- Job: the front or rear edge of a desk top, where forearms rest all day. It also forms two of the top's corners.
- Datum: middle of the desk's outer edge, at the top's underside; x along the edge, y inward. The desk is 1200 mm long.
- The veneered walnut panel behind it starts at y = 35. It is 1130 mm long and 18 mm thick, with a groove 6 mm wide and 8.5 mm deep at mid-thickness on all edges.
- Side edgings, 35 mm wide, butt against it at both ends. Each brings an 8 mm dowel at x = ±582.5, mid-thickness, standing out 20 mm. Their own tongues reach 8 mm into the panel's ends, up to its corners.
- Below each corner stands a leg with a 30 mm outer radius, centred 31 mm in from both desk edges.
- Load: 50 N spread, and a 300 N push inward.
- Needed: 2,000 a year.

Solid walnut matches the panel's veneer and can be rounded, which a veneered edge cannot. It is routed from both faces and bored for the dowels.

The corners get a 31 mm radius, so the top follows each leg with an even 1 mm overhang. As the strip is 35 mm wide, the whole round lies in solid wood. The exposed edges are eased by 1.5 mm for the forearms.

An inward push bears directly on the panel's edge. The tongue mainly keeps the faces level while the glue sets. It is 5.8 mm thick for the 6 mm groove, and 8 mm long. That play lets the faces step by 0.1 mm, so the strip is milled 0.3 mm proud of the panel's faces and sanded flush with the veneer after gluing. The program shows it finished, 18 mm thick.

The tongue stops 16 mm short of each panel corner, because the side edgings' tongues fill the outer 8 mm there. The cutter leaves a 6.5 mm radius at its root, which still clears them by 1.5 mm. The dowel holes are 22 mm deep, 2 mm more than the dowels need.

CAD program (CadQuery, mm):

```python
"""Long lipping."""

import cadquery as cq

width = 1200
ease = 1.5
glue_fit = 0.2
top_t, overhang = 18, 1
lipping_w = 35
tongue_t, tongue_l, tongue_r, tongue_short = 6, 8, 6.5, 16
panel_l = width - 2 * lipping_w
apron_t = 30
leg_r = apron_t
corner_r = leg_r + overhang
dowel_d = 8
dowel_hole = 22

long_lipping_dowels = [(0, side * (width - lipping_w) / 2) for side in (-1, 1)]

lipping = (
    cq.Workplane("XY")
    .box(width, lipping_w, top_t, centered=(True, False, False))
    .edges("|Z and <Y")
    .fillet(corner_r)
    .faces("|Z")
    .edges("not >Y")
    .fillet(ease)
)

tongue_x = panel_l / 2 - tongue_short
tongue = (
    cq.Workplane("XY", origin=(0, lipping_w, top_t / 2))
    .moveTo(panel_l / 2, -tongue_l)
    .lineTo(panel_l / 2, 0)
    .lineTo(tongue_x + tongue_r, 0)
    .tangentArcPoint((tongue_x, tongue_r), relative=False)
    .lineTo(tongue_x, tongue_l)
    .lineTo(-tongue_x, tongue_l)
    .lineTo(-tongue_x, tongue_r)
    .tangentArcPoint((-tongue_x - tongue_r, 0), relative=False)
    .lineTo(-panel_l / 2, 0)
    .lineTo(-panel_l / 2, -tongue_l)
    .close()
    .extrude((tongue_t - glue_fit) / 2, both=True)
)

result = (
    lipping.union(tongue)
    .copyWorkplane(cq.Workplane("ZX", origin=(0, lipping_w, top_t / 2)))
    .pushPoints(long_lipping_dowels)
    .hole(dowel_d, dowel_hole)
)
```
